- **Job:** slides in a machine table's T-slot and anchors a clamping stud.
- **Slot, measured from the table top:** throat 16.00 to 16.18 mm wide, through lips at least 14.5 mm thick. Floor at least 26 mm down. The room under the lips is 27 to 29 mm wide and 10.5 to 11.5 mm high. Lip edges are broken by 0.25 mm.
- **Stud:** M14 x 2, 6g, chamfered end, upright on the slot's centreline. It needs 13 mm of full thread and must not reach the floor when turned in by hand.
- **Load:** 20 kN upward from the stud, taken by the undersides of both lips at 150 MPa or less. No set at 30 kN.
- **Limits:** at least 1 mm below the table top when clamped; at most 40 mm along the slot; turns 2 degrees at most.
- **Surroundings:** chips, coolant, indoor storage.
- **Quantity:** 30,000 a year.

Thirteen millimetres of thread won't fit in a room 10.5 mm high, so the nut is an inverted T: a 25 x 9 mm base under the lips and a 15.6 mm tongue in the throat. At 20.5 mm overall, it stays 3 mm below the table top in the shallowest slot.

I forge it in C45 and harden it to about 30 HRC, because the R0.4 roots are highly stressed. The dies need 3 degrees of draft. On a tongue forged to size at its root, that would leave 0.2 mm of wall beside the thread at the top. So the tongue is forged 16.7 mm wide at the root, and one milling lap cuts the flanks parallel and takes 0.5 mm off the shoulders.

The 32 mm length gives about 195 mm² of bearing, or 103 MPa at 20 kN.

A 12 mm bore runs right through, but the thread ends 2 mm above the underside. The uncut turn stops the stud, and chips can still fall out.

CAD program (build123d, mm):

```python
"""T-slot nut. Z = 0 is its underside, Z points up; clamped, the table top is at Z = 23.5 or higher."""

from build123d import *

LENGTH = 32
HEIGHT = 20.5  # taller than the DIN 508 nut; clamped, the tongue stays 2.5 or more under the table top
BASE_W, BASE_H = 25, 9  # DIN 508 head for a DIN 650 T-slot 16
TONGUE_W = 15.6  # DIN 508 neck, 0.4 of play in the throat
DRAFT = 3
END_R = 4  # top of the tongue, at both ends
EDGE_R = 1.2
SHOULDER_R = 2  # outer edge of the shoulders
CORNER_R = 1.5  # upright corners of the tongue
ROOT_R = 0.4  # clears a slot lip whose edge is broken by 0.25
FOOT_R = 0.6  # round the underside; the dies part where it ends
FORGED_TONGUE_W = 16.7  # at the root; it tapers to size at the top rounds, where forged skin may stay
FORGED_ROOT_R = 1.5
SHOULDER_STOCK = 0.5  # cleans up a forging that is 0.3 thin
SKIM_L = 31.2  # clear of the tongue's forged ends
THREAD_D, PITCH = 14, 2  # ISO 261 M14 x 2, 6H
CORE_D = THREAD_D - PITCH
STOP_H = PITCH  # the last turn stays uncut, so that the stud can't reach the slot's floor
SINK_D, SINK_ANGLE = 14.4, 90
UNDER_SINK_D = 13  # countersink in the underside, which keeps the drill's burr off the floor


def forged_blank():
    """The nut as it leaves the dies, with stock on flanks and shoulders."""
    standing = (Align.CENTER, Align.MIN)
    shoulder = BASE_H + SHOULDER_STOCK
    with BuildPart() as blank:
        # T section
        with BuildSketch(Plane.YZ) as section:
            Trapezoid(BASE_W, shoulder, 90 - DRAFT, align=standing)
            fillet(section.vertices().group_by(Axis.Y)[-1], SHOULDER_R)
            with Locations((0, shoulder)):
                Trapezoid(FORGED_TONGUE_W, HEIGHT - shoulder, 90 - DRAFT, align=standing)
            roots = section.vertices().group_by(Axis.Y)[-2].sort_by(Axis.X)[1:3]
            fillet(roots, FORGED_ROOT_R)
        extrude(amount=LENGTH / 2, both=True)

        # Leaning ends, rounded into the top
        with BuildSketch(Plane.XZ) as side:
            Trapezoid(LENGTH, HEIGHT, 90 - DRAFT, align=standing)
            fillet(side.vertices().group_by(Axis.Y)[-1], END_R)
        extrude(amount=BASE_W / 2, both=True, mode=Mode.INTERSECT)

        # Edge rounds; those of the top run on down the ends, over the shoulders and down the base
        fillet(blank.faces().sort_by(Axis.Z)[-1].edges().filter_by(Axis.X), EDGE_R)
        fillet(blank.faces().sort_by(Axis.Z)[0].edges(), FOOT_R)
    return blank.part


def skim():
    """The room that the cutter sweeps on its one lap of the tongue."""
    with BuildPart() as lap:
        with BuildSketch(Plane.XY.offset(BASE_H)):
            Rectangle(2 * LENGTH, 2 * BASE_W)
            RectangleRounded(SKIM_L, TONGUE_W, CORNER_R, mode=Mode.SUBTRACT)
        extrude(amount=HEIGHT)
        fillet(lap.faces().sort_by(Axis.Z)[0].inner_wires()[0].edges(), ROOT_R)
    return lap.part


with BuildPart() as nut:
    add(forged_blank())
    add(skim(), mode=Mode.SUBTRACT)
    with Locations(Plane.XY.offset(HEIGHT)):
        CounterSinkHole(THREAD_D / 2, SINK_D / 2, HEIGHT - STOP_H, SINK_ANGLE)
    with Locations(-Plane.XY):
        CounterSinkHole(CORE_D / 2, UNDER_SINK_D / 2, HEIGHT, SINK_ANGLE)

result = nut.part
```
